This pipe takes oil from the separator of a freezer's low-temperature stage back to that stage's compressor. Gas pressure drives the oil.

Measure from the mouth of the separator's socket. The compressor's socket mouth is 170 mm to the right, 125 mm back and 40 mm up. Both sockets open upward, with a 6.1 mm bore 10 mm deep, and are brazed.

The separator is bolted down, but the compressor rocks on rubber mounts, so the pipe has to give.

Around it:
- A pressure switch 24 mm across stands 20 mm left and 24 mm forward, and reaches 62 mm up.
- A lagged pipe begins 96 mm forward.
- The cabinet's underside is 135 mm up.

The refrigerant is R-508B, cut out at 24 bar, in a 32 °C room. We need 3,000 a year.

One end of this pipe is fixed and the other rocks, so the route is deliberately longer than it need be. From the separator it rises, runs 60 mm forward, 170 mm right and 185 mm back, then drops into the compressor. That gives 415 mm of level run, where the shortest square route has 295 mm, and the extra length bends and twists to take up the rocking.

It is copper tube, 6 mm outside with a 0.7 mm wall, which bends cold and brazes into both sockets. At 24 bar the wall carries 2.4 × 4.6 / (2 × 0.7) = 8 MPa, which is little for copper.

The level run lies 90 mm above the separator's socket. Its underside is 25 mm higher than the pressure switch and its top stays 42 mm below the cabinet. All four bends have an 18 mm radius, three tube diameters, so one bending tool makes them. Both ends point straight down into their sockets.

The model, in CadQuery:

```python
"""Oil return. The origin is the tube's end in the separator's socket, 10 mm below the socket's mouth; x is right, y back, z up."""

import cadquery as cq

CLEARANCE = 75
FLOOR_T = 3
FLOOR = CLEARANCE + FLOOR_T
SMALL = (6, 0.7, 18)  # d, wall, bend
SOCKET = 10
COMPRESSORS = ((300, 310), (300, 640))
SEPARATOR = (60, 490)
SUCTION, OIL_IN = (-50, 25, 262), (-50, -25, 262)
SEP_OIL = (20, 0, 222)


def port(vessel, mouth):
    """Where a tube ends in a vessel's socket."""
    return (vessel[0] + mouth[0], vessel[1] + mouth[1], FLOOR + mouth[2] - SOCKET)


def arch(start, end, top, *via):
    return [start, *[(*point[:2], top) for point in (start, *via, end)], end]


INLETS = [port(spot, SUCTION) for spot in COMPRESSORS]
# the loop forward takes up the compressor's rocking
OIL_RETURN = arch(port(SEPARATOR, SEP_OIL), port(COMPRESSORS[1], OIL_IN), 390, (SEPARATOR[0] + SEP_OIL[0], 430), (INLETS[1][0], 430))


def bent_tube(size, points):
    """A tube that rises from the origin and turns through right angles."""
    d, wall, radius = size
    corners = [cq.Vector(*p) - cq.Vector(*points[0]) for p in points]
    edges, here = [], corners[0]
    for corner, after in zip(corners[1:], corners[2:]):
        way = (corner - here).normalized()
        bend_start = corner - way * radius
        bend_end = corner + (after - corner).normalized() * radius
        edges.append(cq.Edge.makeLine(here, bend_start))
        edges.append(cq.Edge.makeTangentArc(bend_start, way, bend_end))
        here = bend_end
    edges.append(cq.Edge.makeLine(here, corners[-1]))
    path = cq.Wire.assembleEdges(edges)
    return cq.Workplane("XY").circle(d / 2).circle(d / 2 - wall).sweep(path)


result = bent_tube(SMALL, OIL_RETURN)
```
